Needed: 300 a year of the part that closes the underside of a robot's pedestal web, so that web and beam resist twist as a box.

Positions are measured from the foot's middle (x) and from the platen (z).
- Two side plates, 8 mm thick, inner faces 168 mm apart. Their lower edges run from x 165, z 165 to x 1,028, z 252, then up to x 1,087, z 327.
- The beam's flat underside lies at z 327.
- An upright tie plate faces the web at x 95.
- Load: up to 800 N m of twist along the web.
- The part may not stand below the side plates' edges, and the joint there must stay reachable from outside.
- Indoor use, painted with the pedestal.

To make a box, the part must follow both slopes of the side plates and join them along their whole length. One laser-cut S235 strip, 168 mm wide, does it with a single bend of 46 degrees at 8 mm inside radius. Two separate strips would need another weld across the web.

Along the long slope the box is shallowest at the bend, about 70 mm deep and 176 mm between the side plates' mid-planes. Shear there is 800,000/(2 x 176 x 70 x 6) = 5.4 MPa, so 6 mm is ample for strength and still stout enough to weld to 8 mm plates.

The strip lies about 2 mm inside the side plates' lower edges, which leaves an open corner for the outside weld. Its end is cut square and leans with the slope, so it starts 1 mm clear of the tie plate at the underside but only 0.4 mm at the upper edge. Laser cutting errs by about 0.2 mm, which does not hold the strip off its seat; a bend that sits too far out takes up some of the 2 mm inset instead. The strip's upper end meets the beam.

CAD program (OpenSCAD, mm):

```openscad
// Belly plate.

$fn = 96;

PEDESTAL_W = 184;
PEDESTAL_T = 8;
COLUMN_L = 330;
CROSS_PLATE_X = 91;
WEB_ROOT_Z = 165;
WEB_TIP = [1028, 252];
WEB_END = 1087;
BELLY_T = 6;
BELLY_R = 8;
BELLY_INSET = 2;
BEAM_H = 100;
BEAM_Z = 377;
BEAM_UNDER = BEAM_Z - BEAM_H / 2;

function unit(v) = v / norm(v);
function left(v) = [-v.y, v.x];

// Points of an arc about c, anticlockwise from angle a to angle b.
function arc(c, r, a, b) =
    let (n = ceil($fn * (b - a) / 360))
    [for (i = [0 : n]) let (w = a + (b - a) * i / n) c + r * [cos(w), sin(w)]];

function reversed(points) = [for (i = [len(points) - 1 : -1 : 0]) points[i]];

// The section of a sheet with one bend. The points run anticlockwise round its outer face; r is the inside radius.
module folded(points, t, r) {
    u = unit(points[1] - points[0]);
    v = unit(points[2] - points[1]);
    centre = points[1] + (left(u) + left(v)) / (1 + u * v) * (r + t);
    a = atan2(u.y, u.x) - 90;
    b = atan2(v.y, v.x) - 90;
    polygon(concat(
        [points[0]],
        arc(centre, r + t, a, b),
        [points[2], points[2] + left(v) * t],
        reversed(arc(centre, r, a, b)),
        [points[0] + left(u) * t]
    ));
}

half = PEDESTAL_W / 2 - PEDESTAL_T;
start = CROSS_PLATE_X + PEDESTAL_T / 2 + 1;
slope = (WEB_TIP.y - WEB_ROOT_Z) / (WEB_TIP.x - COLUMN_L / 2);
knee = [WEB_TIP.x - BELLY_INSET / 2, WEB_TIP.y + BELLY_INSET];
rise = unit([WEB_END - WEB_TIP.x, BEAM_UNDER - WEB_TIP.y]);
end = knee + rise * (BEAM_UNDER - knee.y - BELLY_T * rise.x) / rise.y;

rotate([90, 0, 0])
    linear_extrude(height = 2 * half, center = true)
        folded([[start, knee.y - slope * (knee.x - start)], knee, end], BELLY_T, BELLY_R);
```
